- Bottom plate of an indoor mobile robot's welded steel frame. Its underside is 30 mm above the ground.
- Datum: x from the centreline, y rearward from the wheel axle.
- Side walls stand on it at x ±169.5 to ±172.5, y −140 to 187.5. Webs of the same 3.04 mm sheet cross just outside both ends.
- Four 50 mm square posts stand at (±144.5, −115) and (±197.5, 162.5), up to 1.5 kN each.
- A battery tray 183 mm wide lies along the centreline with 10.5 kg. Its joint must be reached from below.
- Rubber buffers with M6 studs sit at (±188, 100), 140 N each.
- The skirt's hem is held at (±269.25, −162) and (±269.25, 165) by M5 screws. Its inside is at x ±279.5.
- Wheels of 170 mm diameter, x 205 to 255, must drop straight out, with 30 mm thick axle ends that reach in to x 131.6.
- 300 a year.

One flat plate can locate everything that stands on it, so it is laser-cut from 4.76 mm S235 and coated with the welded frame. That thickness gives the M6 buffer studs nearly five turns of thread.

Eight slots with 0.4 mm of play take tabs from walls and webs and set their places before welding. Two windows of 150 × 110 mm open the tray's underside to the welder, with 25 mm corners.

A notch 44 mm wide runs in from each side to x 128. The axle end passes it with 7 mm on either side and 3.6 mm at its tip. Beside the tyres the plate stops at x 177.5.

Arms reach out to x ±277 at both ends, 2.5 mm short of the skirt. The front pair is 30 mm wide and only holds the hem. The rear pair is 68 mm wide, as the rear posts stand on it.

The part in build123d (millimetres):

```python
"""Floor plate."""

from build123d import *

WALL_T = 3.04
FLOOR_T = 4.76
CLEAR = {3: 3.4, 4: 4.5, 5: 5.5, 6: 6.6, 8: 9}
SIDES = (1, -1)


def both(*points):
    """Each point on the left and on the right."""
    return [(side * x, y) for x, y in points for side in (SIDES if x else (1,))]


def grid(dx, dy, x=0, y=0):
    """The corners of a dx by dy pattern about (x, y)."""
    return [(x + i * dx / 2, y + j * dy / 2) for i in (SIDES if dx else (0,)) for j in (SIDES if dy else (0,))]


WIDTH = 560
FRONT_HEAD = (135.5, -115)
REAR_HEAD = (206.5, 162.5)
SKIRT_BLOCK, SKIRT_BLOCKS = (20, 30, 12), both(*[(269.25, y) for y in (-162, 165)])
BAY_HALF = 169.5
POST = 50
WALL_OUT = BAY_HALF + WALL_T
FRONT_POST, REAR_POST = (BAY_HALF - POST / 2, FRONT_HEAD[1]), (WALL_OUT + POST / 2, REAR_HEAD[1])
BAY_FRONT, BAY_REAR = FRONT_POST[1] - POST / 2, REAR_POST[1] + POST / 2
TAB = 30
TAB_PLAY = 0.4
WALL_TABS = (-112, 150)
WEB_TAB = 130
AXLE_WAY = 44
AXLE_WAY_X = 128
FLOOR_WINDOW, FLOOR_WINDOWS = (150, 110), grid(0, 135, y=43)
BEAM_FACE = 196
BEAM_T = 15.88
BEAM_X = BEAM_FACE - BEAM_T / 2
BUFFER_Y = 100
BUFFERS = both((BEAM_X, BUFFER_Y))


def patch(x0, y0, x1, y1, radius=0):
    """A rectangle between two corners."""
    with BuildSketch() as area:
        with Locations(((x0 + x1) / 2, (y0 + y1) / 2)):
            Rectangle(abs(x1 - x0), abs(y1 - y0))
        if radius:
            fillet(area.vertices(), radius)
    return area.sketch


with BuildPart() as floor:
    with BuildSketch() as outline:
        add(patch(-WALL_OUT - 5, BAY_FRONT - 12, WALL_OUT + 5, BAY_REAR + 12))
        add(patch(-BEAM_X - 15, BUFFER_Y - 16, BEAM_X + 15, BAY_REAR))
        add(patch(3 - WIDTH / 2, BAY_REAR - POST - 6, WIDTH / 2 - 3, BAY_REAR + 12))
        with Locations((0, SKIRT_BLOCKS[0][1])):  # outriggers to the skirt's hem
            Rectangle(WIDTH - 6, SKIRT_BLOCK[1])
        for side in SIDES:  # a wheel's axle end drops out through each
            add(patch(side * AXLE_WAY_X, -AXLE_WAY / 2, side * WIDTH, AXLE_WAY / 2), mode=Mode.SUBTRACT)
        fillet(outline.vertices(), 4)
        with Locations(FLOOR_WINDOWS):  # the battery tray is welded on through these
            RectangleRounded(*FLOOR_WINDOW, 25, mode=Mode.SUBTRACT)
        with Locations(both(*[(BAY_HALF + WALL_T / 2, y) for y in WALL_TABS])):
            Rectangle(WALL_T + TAB_PLAY, TAB + TAB_PLAY, mode=Mode.SUBTRACT)
        with Locations(both((WEB_TAB, BAY_FRONT - WALL_T / 2), (WEB_TAB, BAY_REAR + WALL_T / 2))):
            Rectangle(TAB + TAB_PLAY, WALL_T + TAB_PLAY, mode=Mode.SUBTRACT)
    extrude(amount=FLOOR_T)
    with Locations(SKIRT_BLOCKS):
        Hole(CLEAR[5] / 2)
    with Locations(BUFFERS):
        Hole(6 / 2)

result = floor.part
```
